A crank drive lifts 600 kg in a factory vehicle. Its gearbox needs a stand on the frame.

Datum: the gearbox's level axis and the front face of its mounting flange. The body is 110 mm across. The flange is 145 mm, with eight clearance holes for M5 on a 135 mm circle, the first at 22.5°. A bearing housing, 152 mm across its foot, is screwed on 17 mm ahead of the datum face with eight M6 on 138 mm, the first at 0°.

The frame's milled pad lies 80 mm below the axis. It has M10 threads 66 mm before and 84 mm behind the axis along the vehicle, at 24 and 46 mm behind the datum face. Holes for 10 mm dowels lie in the same two lines, at 6 mm.

The connecting rod pushes forward with 9.8 kN and down with 6.3 kN, 64 mm ahead of the datum face. A scanner stands 84 mm before the axis, and a cover 89 mm above it. The drive is hoisted in complete. 200 a year.

The stand is an upright plate on a foot, loaded hard and off its own plane. I cast it in ductile iron, which is stiffer than aluminium and needs only a pattern at 200 a year. It parts at its back, with 1.5° of draft.

The foot and both seats are milled. The plate is 17 mm thick between the seats, as the housing asks, and bored 110 mm for the gearbox. M5 and M6 threads alternate round the bore and go right through. A 14 mm web widens the plate toward the foot.

The foot is 13 mm thick under the M10 heads, which sit on spot faces. It reaches only 80 mm ahead of the axis, short of the scanner. Two 10 mm dowels take the rod's forward push, 9,800 / 2 = 4,900 N each. It acts 70 mm ahead of their line and they stand 150 mm apart, so its twist adds 9,800 x 70 / 150 = 4,570 N to each, square to the push. Together that is 6,700 N on 78.5 mm², or 85 MPa. Their holes are reamed with bracket and frame screwed together, so that both dowels share it.

Two 6.6 mm eyes above the axis take the hoist. The plate's top stands 78 mm up, under the cover.

The part in build123d (millimetres):

```python
"""Gearbox bracket, drawn where it stands in the vehicle, whose front is at -x; z is up.
The gearbox's axis runs along y at x = -290, z = 130. The datum face is at y = -24.3, and ahead of it is -y.
The bracket's back is its flat side, toward the bearing housing."""

import functools
import math
from collections import defaultdict, namedtuple
from build123d import *

SIDES = (-1, 1)  # left, right; or front, rear
UP = (Align.CENTER, Align.CENTER, Align.MIN)
CLEAR = {3: 3.4, 4: 4.5, 5: 5.5, 6: 6.6, 8: 9, 10: 11}  # clearance holes
PITCH = {3: 0.5, 4: 0.7, 5: 0.8, 6: 1, 8: 1.25, 10: 1.5}
LEAD_IN = 0.5
PLAY = 0.2  # end play at a bush's flange or a circlip
SPOT_FACE = 20
X, Y, Z = Vector(1, 0, 0), Vector(0, 1, 0), Vector(0, 0, 1)
BUSH_WALL = 1.5
PIN_COLLAR = (29, 2)  # a pressed pin stops on it
FLANGE_GAP = PLAY + BUSH_WALL
COLLAR_GAP = PIN_COLLAR[1] + FLANGE_GAP
CRANK_AT = (-290, 130)
CRANK_T = 25
HOUSING_PCD = 138
ROD_IN = 81
CRANK_Y = -ROD_IN + COLLAR_GAP + CRANK_T  # output face of the lift gearbox
LIFT_BOX_D = 110
LIFT_BOX_FLANGE = (28, 8, 145)
LIFT_BOX_PCD = 135
BRACKET_T, BRACKET_R, BRACKET_W, BRACKET_Z, BRACKET_FOOT = 20, 78, 78, 50, 14
BRACKET_X = (CRANK_AT[0] - 78, CRANK_AT[0] + 96)  # the foot is short in front, where the laser stands
BRACKET_Y = CRANK_Y + LIFT_BOX_FLANGE[0]
BRACKET_EYES = [(s * 60, 60) for s in SIDES]  # from the crank's axis: the lift drive is hoisted by them
BRACKET_BACK = BRACKET_Y - 17  # milled seat of the crank housing
BRACKET_DOWELS = [(x - s * 12, BRACKET_Y + 6) for x, s in zip(BRACKET_X, SIDES)]
BRACKET_SCREWS = [(x, y + dy) for x, y in BRACKET_DOWELS for dy in (18, 40)]
DRAFT = 1.5


def around(r, degrees, about=(0, 0)):
    return about[0] + r * math.cos(math.radians(degrees)), about[1] + r * math.sin(math.radians(degrees))


def ring_of(pcd, count, first=0, about=(0, 0)):
    return [around(pcd / 2, first + 360 * k / count, about) for k in range(count)]


def level(z):
    return Plane.XY.offset(z)


def upright(y):
    """A plane across y whose sketch reads (x, z); it faces -y."""
    return Plane.XZ.offset(-y)


def span(x0, x1, y0, y1, r=0):
    """A rectangle between two pairs of limits."""
    with BuildSketch() as sketch:
        with Locations(((x0 + x1) / 2, (y0 + y1) / 2)):
            RectangleRounded(abs(x1 - x0), abs(y1 - y0), r) if r else Rectangle(abs(x1 - x0), abs(y1 - y0))
    return sketch.sketch


def outline(points, r=0):
    """A polygon with rounded corners; a third number in a point is that corner's own radius."""
    corners = [p[:2] for p in points]
    turning = sum(a[0] * b[1] - a[1] * b[0] for a, b in zip(corners, corners[1:] + corners[:1]))
    with BuildSketch() as sketch:
        Polygon(*(corners if turning > 0 else corners[::-1]), align=None)
        for p in points:
            if radius := (p[2] if len(p) > 2 else r):
                fillet(sketch.vertices().sort_by_distance((p[0], p[1], 0))[0], radius)
    return sketch.sketch


def facing(at, out, x_dir=None):
    """The plane at a point whose z points along out."""
    return Plane(at, x_dir=x_dir or (X if abs(Vector(out).X) < 1e-6 else Z.cross(Vector(out))), z_dir=out)


Drilled = namedtuple("Drilled", "at along d depth tap thread ream sink together", defaults=(0, 0, False, 0, False))


def drilled(at, along, d, depth, sink=0):
    return Drilled(Vector(at), along, d, depth, sink=sink)


def reamed(at, along, d, depth, lead_in=LEAD_IN):
    return Drilled(Vector(at), along, d, depth, ream=True, sink=d + 2 * lead_in)


def dowelled(at, along, d, depth):
    return reamed(at, along, d, depth)._replace(together=True)


def tapped(at, along, m, thread, through=False):
    thread += 2 * PITCH[m] if through else 0
    return Drilled(Vector(at), along, round(m - PITCH[m] + 0.01, 1), thread + 3 * PITCH[m], m, thread)


def drill(holes):
    """Cuts listed holes into the part that is being built."""
    cutters = []
    for h in holes:
        r, mouth = h.d / 2, (h.tap or h.d) / 2
        section = [(0, -0.2), (h.sink / 2 + 0.2, -0.2), (mouth, h.sink / 2 - mouth)] if h.sink else [(0, -0.2), (mouth, -0.2)]
        section += [(mouth, h.thread), (r, h.thread)] if h.tap else []
        section += [(r, h.depth), (0, h.depth + r / math.tan(math.radians(59)))]
        face = Face(Wire.make_polygon([(a, 0, b) for a, b in section]))
        cutters.append(facing(h.at, h.along) * Solid.revolve(face, 360, Axis.Z))
    add(cutters, mode=Mode.SUBTRACT)


def disc(at, r):
    with BuildSketch() as sketch:
        with Locations(at):
            Circle(r)
    return sketch.sketch


def inside_corners(solid):
    """The sharp hollow edges of a casting."""
    sides = defaultdict(list)
    for face in solid.faces():
        for edge in face.edges():
            sides[edge].append(face.normal_at(edge @ 0.5))
    return [e for e, n in sides.items() if len(n) == 2 and n[0].dot(n[1]) < 0.9 and solid.is_inside(e @ 0.5 + (n[0] - n[1]).normalized() * 0.3)]


@functools.cache
def bracket_casting():
    """The lift gearbox's bracket as cast; it parts at its back."""
    x, z = CRANK_AT
    back, low = facing((0, BRACKET_Y - BRACKET_T, 0), Y), BRACKET_Z - 4  # this plane's sketch reads (x, -z)
    web = outline([(a, -h) for a, h in ((BRACKET_X[0] + 3, BRACKET_Z + 2), (BRACKET_X[1] - 3, BRACKET_Z + 2), (x + 70, z + 20), (x - 70, z + 20))], 4)
    with BuildPart() as part:
        extrude(back * (disc((x, -z), BRACKET_R) + span(x - 50, x + 50, -z, -BRACKET_Z - 6)), BRACKET_T + 2)
        draft([f for f in part.faces() if abs(f.normal_at().Y) < 0.1], back, DRAFT)
        for plate in (web, *[disc((x + a, -z - h), 14) for a, h in BRACKET_EYES]):
            extrude(back * plate, BRACKET_T - 3, taper=DRAFT)
        extrude(back * span(BRACKET_X[0] - 2, BRACKET_X[1] + 2, -low, -BRACKET_Z - BRACKET_FOOT - 2, 4), BRACKET_W, taper=DRAFT)
        with Locations(facing((x, BRACKET_Y - BRACKET_T, z), Y)):
            Cone(LIFT_BOX_D / 2 - 4, LIFT_BOX_D / 2 - 3, BRACKET_T + 2, align=UP, mode=Mode.SUBTRACT)
        fillet(inside_corners(part.solid()), 2)
    return part.part


def gearbox_bracket_holes():
    holes = [tapped((x, BRACKET_BACK, z), Y, m, BRACKET_Y - BRACKET_BACK, True) for m, pcd, first in ((5, LIFT_BOX_PCD, 22.5), (6, HOUSING_PCD, 0))
             for x, z in ring_of(pcd, 8, first, CRANK_AT)]
    holes += [drilled((CRANK_AT[0] + x, BRACKET_BACK, CRANK_AT[1] + z), Y, CLEAR[6], BRACKET_T - 4) for x, z in BRACKET_EYES]
    holes += [dowelled((*p, BRACKET_Z), Z, 10, BRACKET_FOOT + 5) for p in BRACKET_DOWELS]
    return holes + [drilled((*p, BRACKET_Z), Z, CLEAR[10], BRACKET_FOOT + 3) for p in BRACKET_SCREWS]


rough, seat = bracket_casting(), facing((CRANK_AT[0], BRACKET_Y, CRANK_AT[1]), Y)
with BuildPart() as part:
    add(rough)
    split(bisect_by=level(BRACKET_Z))
    split(bisect_by=upright(BRACKET_BACK), keep=Keep.BOTTOM)
    with Locations(seat):
        Cylinder(LIFT_BOX_FLANGE[2] / 2 + 0.5, BRACKET_W, align=UP, mode=Mode.SUBTRACT)
        Hole(LIFT_BOX_D / 2)
    with Locations(*[(*p, BRACKET_Z + BRACKET_FOOT - 1) for p in BRACKET_SCREWS]):
        Cylinder(SPOT_FACE / 2, 5, align=UP, mode=Mode.SUBTRACT)  # spot faces
    drill(gearbox_bracket_holes())

result = part.part
```
